This is the right jaw's carriage in a robot gripper; 3,000 a year.

Datum: the centre of the rail's section, in line with the drive pivot. x is forwards, y along the rail towards the middle, z up. The greased ABS rail is 2.5 mm thick and 14 mm high, with 0.6° draft. A plate joins it from behind, with a rim 7 mm high.

A link pulls with up to 136 N, at up to 36° to the rail, on a bush at x = −25.25 mm. The bush's shoulder rests on you at z = 13.4 mm; its spigot, 3.55 mm in diameter and 3.95 mm long, goes through you to a nut. The pull acts at z = 15 mm.

A finger 20 mm high bolts on at x = 10.25 mm with two M3 screws at y = ±5.5 mm; their nuts must be held. It grips up to 48 mm ahead. The opposite jaw meets yours at y = 17 mm. Travel is 27 mm, and the jaw must never lock. At full opening the rail ends at y = −8 mm.

The danger is cocking, since the pull acts well behind and above the rail. A guide as long as the 20 mm body would lock at a friction of about 0.25. I extend it inwards by a sleeve to y = 16.3 mm, 0.7 mm short of the other jaw's side. The guide is then 26.3 mm long and locks only above about 0.33. At full opening 24.3 mm of it is on the rail, and the limit falls to about 0.30.

Acetal slides well on greased ABS, and moulding gives hooks, tail and pockets in one shot. The mould opens along the rail. Draft would widen the guide by 0.17 mm a face over the sleeve, so it is moulded with stock and broached straight, with 0.1 mm of play on each face.

The hooks leave an 8 mm gap, which clears the rim by 0.5 mm above and below. The tail is 10 mm wide and 4 mm thick at the pivot, to suit the spigot, with a 3.6 mm hole. Side slots hold the finger's nuts, and two pockets behind the finger keep the walls even.

CAD program (CadQuery, mm):

```python
"""Slider. The right one, with its pivot at y = 0. The brief's datum, the centre of the rail's section, lies here at x = 51.75, z = 0. It is moulded along Y, with stock and draft in the guide, which is then broached straight."""

import math
import cadquery as cq

LOW_HEAD = (6, 0.8)  # M3: sunk in the crank, under the links
NUT = {2: (4, 1.6), 3: (5.5, 2.4), 4: (7, 3.2)}  # ISO 4032: across flats, high
M3_HOLE = 3.2
EAR_Z = 26.5
EAR_T = 2.5
EAR_TOP = EAR_Z + EAR_T
SPLINE_TOP = 44.5
DRAFT = 0.6
RIM_H = 7
RAIL_X, RAIL_T, RAIL_H = 50.5, 2.5, 14
RAIL_MIDDLE = RAIL_X + RAIL_T / 2
SLIDE_PLAY, SLIDE_HEAD_PLAY = 0.1, 0.15  # on each face and on each edge of the rail, which is greased with silicone grease
FRAME_BOSS_H = 4.2
CRANK_X = 26.5
CRANK_WEB = 1.2
CRANK_SINK = LOW_HEAD[1] + 0.1
GRIP_SERVO_Z = -FRAME_BOSS_H - EAR_TOP
CRANK_TOP = GRIP_SERVO_Z + SPLINE_TOP + CRANK_WEB + CRANK_SINK
PIVOT_T, PIVOT_HOLE = 4, 3.6  # the tails and the crank's eyes
JAW_H, SLIDER_W, SLIDER_BACK, TAIL_W, TAIL_ROOT_R, HOOK_Z = 20, 20, 46.5, 10, 1, 4
NUT_SLOT_X, NUT_PLAY, JAW_SCREW_PITCH = 57, 0.2, 11
CORING_PITCH, CORING_H, CORING_DEPTH, BACK_CORING = 12.6, 3.6, 6.4, (6.5, 1.6)
FINGER_X = 62
FINGER_ROOT = 27
PIN_TO_FACE = FINGER_ROOT - SLIDER_W / 2
SLEEVE_END, SLEEVE_WALL = PIN_TO_FACE - 0.7, 2.5  # the guide runs on toward the other jaw, or the link would cock it
EJECTOR_D, EJECTOR_DEPTH, SLIDER_EJECTORS = 2.6, 0.1, [(58.5, -6), (58.5, 6.5), (48.5, -7)]


def draft_inset(depth):
    """How far a drafted wall leans over this depth."""
    return depth * math.tan(math.radians(DRAFT))


def slider_coring():
    """Two pockets behind the finger keep the slider's walls even."""
    section = cq.Sketch().rect(CORING_H, SLIDER_W - 4).vertices().fillet(1)
    pocket = (
        cq.Workplane("ZY", origin=(FINGER_X, 0, CORING_PITCH / 2))
        .placeSketch(section)
        .extrude(CORING_DEPTH, taper=2 * DRAFT)
    )
    return pocket.union(pocket.mirror("XY"))


def guide_section():
    """The slider's guide about the middle of the rail: it follows the rail's draft."""
    wide, high = RAIL_T / 2 + SLIDE_PLAY, RAIL_H / 2 + SLIDE_HEAD_PLAY
    edge = wide - high * math.tan(math.radians(DRAFT))
    return [(-wide, 0), (-edge, -high), (edge, -high), (wide, 0), (edge, high), (-edge, high)]


half, under, tail_end = JAW_H / 2, CRANK_TOP - PIVOT_T, CRANK_X - TAIL_W / 2


def side_section(depth):
    """The slider's drafted outline, at this depth from its middle plane."""
    inset = draft_inset(depth)
    ramp_x, run, drop = SLIDER_BACK + 3, FINGER_X - 1 - SLIDER_BACK - 3, CRANK_TOP - half
    ramp_r = (run**2 + drop**2) / (2 * drop)
    ramp_end = ramp_x + math.sqrt((ramp_r - inset) ** 2 - (ramp_r - drop - inset) ** 2)
    return (
        cq.Workplane("XZ", origin=(0, -depth, 0))
        .moveTo(tail_end - 1 + inset, CRANK_TOP - inset)
        .lineTo(ramp_x, CRANK_TOP - inset)
        .tangentArcPoint((ramp_end, half - inset), relative=False)
        .lineTo(FINGER_X - inset, half - inset)
        .lineTo(FINGER_X - inset, -half + inset)
        .lineTo(SLIDER_BACK + inset, -half + inset)
        .lineTo(SLIDER_BACK + inset, under + inset)
        .lineTo(tail_end - 1 + inset, under + inset)
        .close()
        .val()
    )


side = cq.Workplane(obj=cq.Solid.makeLoft([side_section(0), side_section(SLIDER_W / 2)], True))
slider = side.union(side.mirror("XZ"))

plan = (
    cq.Workplane("XY")
    .moveTo(CRANK_X, -TAIL_W / 2)
    .lineTo(SLIDER_BACK - TAIL_ROOT_R, -TAIL_W / 2)
    .tangentArcPoint((SLIDER_BACK, -TAIL_W / 2 - TAIL_ROOT_R), relative=False)
    .lineTo(SLIDER_BACK, -SLIDER_W / 2 - TAIL_ROOT_R)
    .lineTo(FINGER_X + 1, -SLIDER_W / 2 - TAIL_ROOT_R)
    .lineTo(FINGER_X + 1, SLIDER_W / 2 + TAIL_ROOT_R)
    .lineTo(SLIDER_BACK, SLIDER_W / 2 + TAIL_ROOT_R)
    .lineTo(SLIDER_BACK, TAIL_W / 2 + TAIL_ROOT_R)
    .tangentArcPoint((SLIDER_BACK - TAIL_ROOT_R, TAIL_W / 2), relative=False)
    .lineTo(CRANK_X, TAIL_W / 2)
    .threePointArc((tail_end, 0), (CRANK_X, -TAIL_W / 2))
    .close()
    .extrude(JAW_H, both=True)
)
slider = slider.intersect(plan)

sleeve_section = (
    cq.Sketch()
    .rect(RAIL_H + 2 * SLEEVE_WALL, RAIL_T + 2 * SLEEVE_WALL)
    .vertices()
    .fillet(SLEEVE_WALL / 2)
)
sleeve = (
    cq.Workplane("ZX", origin=(RAIL_MIDDLE, 0, 0))
    .placeSketch(sleeve_section)
    .extrude(SLEEVE_END, taper=DRAFT)
)
guide = (
    cq.Workplane("XZ", origin=(RAIL_MIDDLE, 0, 0))
    .polyline(guide_section())
    .close()
    .extrude(FINGER_ROOT, both=True)
)
slider = slider.union(sleeve).cut(guide)

# the hooks clear the frame's rim
flare = 2 * draft_inset(FINGER_ROOT)
rim = (
    cq.Workplane("XZ", origin=(RAIL_MIDDLE - (RAIL_T + RIM_H) / 2, 0, 0))
    .rect(RAIL_T + RIM_H, 2 * HOOK_Z)
    .workplane(offset=FINGER_ROOT)
    .rect(RAIL_T + RIM_H + flare, 2 * HOOK_Z + flare)
    .loft(ruled=True)
)
slider = slider.cut(rim).cut(rim.mirror("XZ"))

slot_y = -(JAW_SCREW_PITCH / 2 - 3.3)
flare = 2 * draft_inset(SLIDER_W)
# slots that take the finger's nuts
nut_slot = (
    cq.Workplane("XZ", origin=(NUT_SLOT_X + NUT[3][1] / 2, slot_y, 0))
    .rect(NUT[3][1] + NUT_PLAY, NUT[3][0] + NUT_PLAY)
    .workplane(offset=SLIDER_W)
    .rect(NUT[3][1] + NUT_PLAY + flare, NUT[3][0] + NUT_PLAY + flare)
    .loft(ruled=True)
)
# the back over the rail is cored out
back_coring = (
    cq.Workplane("XZ", origin=(RAIL_X + 1, slot_y, half + 0.6))
    .slot2D(*BACK_CORING)
    .workplane(offset=SLIDER_W)
    .slot2D(BACK_CORING[0] + flare, BACK_CORING[1] + flare)
    .loft(ruled=True)
)
for pocket in (nut_slot, back_coring):
    slider = slider.cut(pocket).cut(pocket.mirror("XZ"))

screw_holes = (
    cq.Workplane("YZ", origin=(FINGER_X, 0, 0))
    .rarray(JAW_SCREW_PITCH, 1, 2, 1)
    .circle(M3_HOLE / 2)
    .extrude(NUT_SLOT_X - 0.8 - FINGER_X)
)
slider = slider.cut(screw_holes).cut(slider_coring())

# the ejectors' seats
seats = (
    cq.Workplane("XZ", origin=(0, -SLIDER_W / 2, 0))
    .pushPoints(SLIDER_EJECTORS)
    .circle(EJECTOR_D / 2)
    .extrude(-EJECTOR_DEPTH)
)
pivot = (
    cq.Workplane("XY", origin=(CRANK_X, 0, CRANK_TOP))
    .circle(PIVOT_HOLE / 2)
    .extrude(-PIVOT_T)
)
result = slider.cut(seats).cut(pivot)
```
